Background: turntable of a robot vacuum's range finder, driven by a round belt at 300 rpm. Origin: spin axis, at the bearing's lower face; z up, mm.

Requirements:
- Bearing 20 x 32 x 7, z 0 to 7, bonded in its bore.
- Power coil 12.8 inside, 16.5 outside, z 1 to 7, turns with it; its wires and a beam of light pass along the axis.
- Belt 1.5 thick, centre line at radius 26.5, z 5.
- Light gate: slot 2.6 wide at radius 25.35, floor at z -0.2, top at z 1.8. It must count 15 marks a turn and find zero.
- Range module: 30 g, underside at z 17, screws 2.2 at (±19, -7).
- Hood: foot at z 10, 58 outside, 55 inside, bonded.
- Fixed parts: inside the coil to radius 6 up to z 7; outside the bearing to radius 18 up to z 6.5, to radius 23.6 up to z 3.4, and beyond radius 30.4.
- No metal near the coil besides the bearing.
- 60,000 a year.

Everything that turns hangs on one inner ring, so I mould sleeve, pulley and mark ring in one piece of PA6. They then run true to each other, and add no metal that would load the coil.

A sleeve 19.88 mm thick goes into the bearing with room for adhesive, and a flange rests on the inner ring. The coil sits inside the sleeve, against a small ledge. Above it a 14.7 mm hole passes the wires and the light.

A 2 mm disc, 58 mm across, spans from there over the fixed parts. The belt rim hangs from it, with a round groove that two split slides form. Below the rim stand 15 teeth, 1.3 mm thick, which leaves 0.65 mm to each side in the light gate. One tooth is half as wide and marks zero.

The rim ends at z 2.6, 0.8 mm above the light gate's outer wall. The bearing may be 0.12 mm narrow, its play takes some 0.05 and a moulded rim this wide is easily 0.1 out of flat, 0.27 in all. A rim down to z 2 would leave only 0.2 mm there and could rub; this one keeps 0.53. The tips of the teeth, at z 0.2, run 0.4 mm above the slot's floor and keep 0.13.

On top, two bosses 7 mm high carry the range module, and a ring 2.5 mm high centres the hood while its glue sets.

The model, in FreeCAD:

```python
"""Lidar table. Heights count from the floor: the bearing's lower face, the brief's z 0, lies at 59."""

import FreeCAD as App
import Part
from FreeCAD import Vector
from math import cos, radians, sin, tan

WALL = 2
DRAFT = 1
DEEP_DRAFT = 0.6
PILOT_S = 1.75
BOSS_S = 4.8


def pair(x, y):
    return [(x, y), (-x, y)]


def polar(r, angle, z):
    return Vector(r * cos(radians(angle)), r * sin(radians(angle)), z)


Z_BEARING = 59
Z_BELT = 64
Z_TABLE = 69
R_HEAD = 29
R_BELT_BIG = 26.5
BELT_D = 1.5
INDEX_TEETH = 15
RANGER_SCREWS = pair(19, -7)
Z_RANGER = 76


def band(r0, r1, a0, a1, a, b):
    mid = (a0 + a1) / 2
    outline = Part.Wire([
        Part.Arc(polar(r0, a0, a), polar(r0, mid, a), polar(r0, a1, a)).toShape(),
        Part.LineSegment(polar(r0, a1, a), polar(r1, a1, a)).toShape(),
        Part.Arc(polar(r1, a1, a), polar(r1, mid, a), polar(r1, a0, a)).toShape(),
        Part.LineSegment(polar(r1, a0, a), polar(r0, a0, a)).toShape(),
    ])
    return Part.Face(outline).extrude(Vector(0, 0, b - a))


def discs(d, places, a, b, draft=DRAFT):
    """Round pads of diameter d at a, narrowing by the draft toward b."""
    h = abs(b - a)
    return [Part.makeCone(d / 2, d / 2 - h * tan(radians(draft)), h, Vector(x, y, a), Vector(0, 0, b - a))
            for x, y in places]


def pilots(d, places, a, b):
    """Cored holes for thread-forming screws, which enter at a."""
    return discs(d, places, a, b, DEEP_DRAFT)


def spun(wire):
    """A profile in (radius, z), revolved about z."""
    return Part.Face(wire).revolve(Vector(0, 0, 0), Vector(0, 0, 1), 360)


def turned(profile):
    points = [Vector(r, 0, z) for r, z in profile]
    return spun(Part.makePolygon(points + points[:1]))


def belt_groove(radius):
    r = (BELT_D + 0.04) / 2
    top, bottom = Vector(radius, 0, Z_BELT + r), Vector(radius, 0, Z_BELT - r)
    out = Vector(4, 0, 0)
    arc = Part.Arc(top, Vector(radius - r, 0, Z_BELT), bottom).toShape()
    sides = Part.makePolygon([bottom, bottom + out, top + out, top])
    return spun(Part.Wire([arc] + sides.Edges))


under, rim = Z_TABLE - WALL, R_BELT_BIG - WALL
foot = Z_BELT - 2.4  # of the rim, 0.8 above the light gate's outer wall

table = turned([
    (8.38, Z_BEARING), (9.6, Z_BEARING), (9.94, Z_BEARING + 0.5), (9.94, Z_BEARING + 7),
    (11.5, Z_BEARING + 7), (11.5, under), (rim - 0.15, under), (rim, foot), (R_BELT_BIG + 0.6, foot),
    (R_BELT_BIG + 0.6, under), (R_HEAD, under), (R_HEAD, Z_TABLE), (R_HEAD - 1.55, Z_TABLE),
    (R_HEAD - 1.55, Z_TABLE + 2), (R_HEAD - 1.9, Z_TABLE + 2.5), (R_HEAD - 3, Z_TABLE + 2.5),
    (R_HEAD - 3, Z_TABLE), (7.35, Z_TABLE), (7.4, under - 1), (8.3, under - 1),
])
table = table.cut(belt_groove(R_BELT_BIG))

# teeth for the interrupter; the first is narrow, and marks zero
teeth = []
for k in range(INDEX_TEETH):
    a, w = 360 * k / INDEX_TEETH, 6 if k else 3
    teeth.append(band(rim + 0.2, rim + 1.5, a - w, a + w, foot, Z_BEARING + 0.2))

bosses = discs(BOSS_S, RANGER_SCREWS, Z_TABLE, Z_RANGER)
table = table.multiFuse(teeth + bosses).removeSplitter()
table = table.cut(pilots(PILOT_S, RANGER_SCREWS, Z_RANGER, Z_TABLE))

result = table.removeSplitter()
Part.show(result)
```
